Three idler rollers of a belt conveyor turn on fixed axles. Design the cap that joins a roller's tube to its ball bearing; each roller has two.

- The tube's end is bored to 76.5 mm, 16 mm deep. It is steel with a yield strength of 235 MPa, and its wall there is as thin as 1.35 mm.
- The bearing is a 6202: 15 x 35 x 11 mm, with an inner ring 21.4 mm across. It sits flush with the tube's end, and its outer ring turns with the tube.
- The axle is 20 mm thick between the bearings and is pushed in through the cap.
- Radial load is up to 950 N a cap, at 17 rpm. It always points the same way while the cap turns.
- Nothing may work loose, and no screw head may stand out at the end.
- 1,800 a year, for dry and dusty halls.

Both joints have to hold by fit alone, and the bearing must run true to the tube. A ring turned from 80 mm bar gives both. I choose 6061 because it cuts quickly and 950 N asks little of it.

The outside is 76.56 mm, 0.06 mm over the tube's bore. Even if the tube took all the stretch, its stress would be 210,000 x 0.06 / 76.5 = 165 MPa, below its yield of 235. A chamfer 1.5 mm long leads the cap in.

The load wanders round the turning outer ring, which would creep in a loose seat. The seat is therefore 34.98 mm, a light press, and 11 mm deep, so the bearing ends flush.

Behind it a 5 mm lip with a 30 mm hole stops the outer ring. The hole stays clear of the 21.4 mm inner ring and lets the 20 mm axle through.

The model, in build123d:

```python
"""Roller cap. Housing seat 6202; pressed into the tube."""

from build123d import *

ROLLER_D = 80
ROLLER_WALL = 2
CAP_L = 16
SEAT_LIP = 30
BEARING = (15, 21.4, 35, 11)  # 6202: bore, over the inner ring, outside, width


def outline(*points, mode=Mode.ADD):
    """A polygon in the open sketch."""
    area = sum(a[0] * b[1] - a[1] * b[0] for a, b in zip(points, points[1:] + points[:1]))
    Polygon(*(points if area > 0 else points[::-1]), align=None, mode=mode)


def turned(*profile):
    """A body of revolution about z, from (diameter, z) corners."""
    with BuildPart() as body:
        with BuildSketch(Plane.XZ):
            outline(*[(d / 2, z) for d, z in profile])
        revolve(axis=Axis.Z)
    return body.part


CAP_D = ROLLER_D - 2 * ROLLER_WALL + 0.5  # the tube's ends are bored true


def bearing_seat(seat, length):
    """Corners of a bore that takes a 6202 from z = 0, against a shoulder."""
    return [(SEAT_LIP + 1, length), (SEAT_LIP, length - 0.5), (SEAT_LIP, BEARING[3]), (seat, BEARING[3]), (seat, 0.5), (seat + 1, 0)]


d = CAP_D + 0.06

result = turned((d - 0.6, 0), (d, 0.3), (d, CAP_L - 1.5), (d - 1, CAP_L), *bearing_seat(BEARING[2] - 0.02, CAP_L))  # N7
```
